A flow meter of 230 g hangs under the sloping belly of a drone's spray tank on two of these posts, one on each side of the middle. The tank is HDPE with a 3 mm wall. From the meter's mounting ear, which is 3 mm thick with a 3.9 mm hole, the belly lies 15.7 mm away along the screw's axis; it is tilted 1° sideways, to the opposite hand on the other side. A tapping screw of 3.5 x 13 mm comes through the ear. Vibration, splashes of pesticide and the pull of short hoses act on the joint. No hole may be made in the tank. One shape should do for both sides, at 40,000 a year.

Without a hole in the tank, the post has to be welded on, so it is moulded in the tank's own HDPE.

Its foot is about 16 mm across, which gives nearly 200 mm2 of weld. Even at ten times its weight the meter pulls with only 23 N, shared by two posts. The stem is thinner, 7.2 mm at the tip and 7.8 mm at the foot, which saves plastic and keeps the wall round the screw's hole between 2.2 and 2.6 mm.

The screw reaches 10 mm into a cored hole of 2.8 mm. The hole is 12 mm deep and ends well short of the weld, so the tank stays closed.

The foot's face is cut at 1° to follow the belly. Turned by half a turn, the same post fits the other side, and one cavity shape serves both.

The model, in build123d:

```python
"""Meter post."""

import math
from build123d import *

LEFT, RIGHT = -1, 1
SIDES = (LEFT, RIGHT)
DRAFT = 1
PIN_DRAFT = 0.6
PILOT = {2.9: 2.3, 3.5: 2.8}  # holes for tapping screws
BEAM_Z = 356
TANK_X = -79
TANK_Z = BEAM_Z
TANK_BELLY = [(-173, 40), (-173, -68), (-146, -112), (-86, -124), (-52, -122), (158, 39), (158, 110)]
PUMP_X, PUMP_Z, PUMP_TURN = -84, 228, 37.5
METER_SCREW_X = 90
METER_SCREW_Y = 20
METER_EAR_Z = 18


def corner_arcs(points, z=0):
    """Start, middle and end of the arc at each corner (x, y, radius) of a polygon."""
    spots, arcs = [Vector(p[0], p[1], z) for p in points], []
    for k, (p, b) in enumerate(zip(points, spots)):
        u, v = (spots[k - 1] - b).normalized(), (spots[(k + 1) % len(spots)] - b).normalized()
        r, half = p[2] if len(p) > 2 else 0, math.radians(u.get_angle(v)) / 2
        arcs.append((b + u * (r / math.tan(half)), b + (u + v).normalized() * (r / math.sin(half) - r), b + v * (r / math.tan(half))) if r else (b, b, b))
    return arcs


def outline(points, z=0):
    """The sketch of a polygon with corners (x, y) or (x, y, radius)."""
    arcs, edges = corner_arcs(points[::winding(points)], z), []
    for (a, m, b), following in zip(arcs, arcs[1:] + arcs[:1]):
        if (b - a).length > 1e-6:
            edges.append(Edge.make_three_point_arc(a, m, b))
        if (following[0] - b).length > 1e-6:
            edges.append(Edge.make_line(b, following[0]))
    return Face(Wire(edges))


def winding(points):
    return 1 if sum(a[0] * b[1] - a[1] * b[0] for a, b in zip(points, points[1:] + points[:1])) > 0 else -1


def tan(degrees):
    return math.tan(math.radians(degrees))


def spun(profile):
    """A profile of (r, z) or (r, z, radius), revolved about z."""
    return Solid.revolve(Plane.XZ * outline(profile), 360, Axis.Z)


def post(d, z0, z1, draft=0):
    return spun([(0, z0), (d / 2, z0), (d / 2 - abs(z1 - z0) * tan(draft), z1), (0, z1)])


def posts(spots, d, z0, z1, draft=0):
    return [Pos(x, y) * post(d, z0, z1, draft) for x, y in spots]


def pilots(spots, screw, z0, z1):
    """Cored holes for tapping screws, from their mouths at z0."""
    return posts(spots, PILOT[screw], z0, z1, PIN_DRAFT)


def cut(solids):
    add(solids, mode=Mode.SUBTRACT)


def point(place, x=0, y=0, z=0):
    return (place * Pos(x, y, z)).position


TANK = Pos(TANK_X, 0, TANK_Z)
PUMP_AXIS = Location((PUMP_X, 0, PUMP_Z), (0, -PUMP_TURN, 0))


def tank_ledge(profile, k, side):
    """The underside of the tank that begins at corner k of that side view, z downward."""
    (x0, z0), (x1, z1) = profile[k], profile[(k + 1) % len(profile)]
    down = Vector((z1 - z0) / (x1 - x0), 0, -1).normalized() + Vector(0, side * tan(DRAFT), 0)
    return Plane(point(TANK, x0, 0, z0), z_dir=down)


METER_POSTS = [PUMP_AXIS * Pos(METER_SCREW_X, side * METER_SCREW_Y, METER_EAR_Z) * Rot(0, 0, 90 - 90 * side) for side in SIDES]


def meter_post_face():
    return Plane(METER_POSTS[1].inverse() * tank_ledge(TANK_BELLY, 4, RIGHT).location)


with BuildPart() as boss:
    add(spun([(0, 0), (3.6, 0), (3.9, 13), (7.9, 13), (8, 17), (0, 17)]))
    split(bisect_by=meter_post_face())
    cut(pilots([(0, 0)], 3.5, 0, 12))

result = boss.part
```
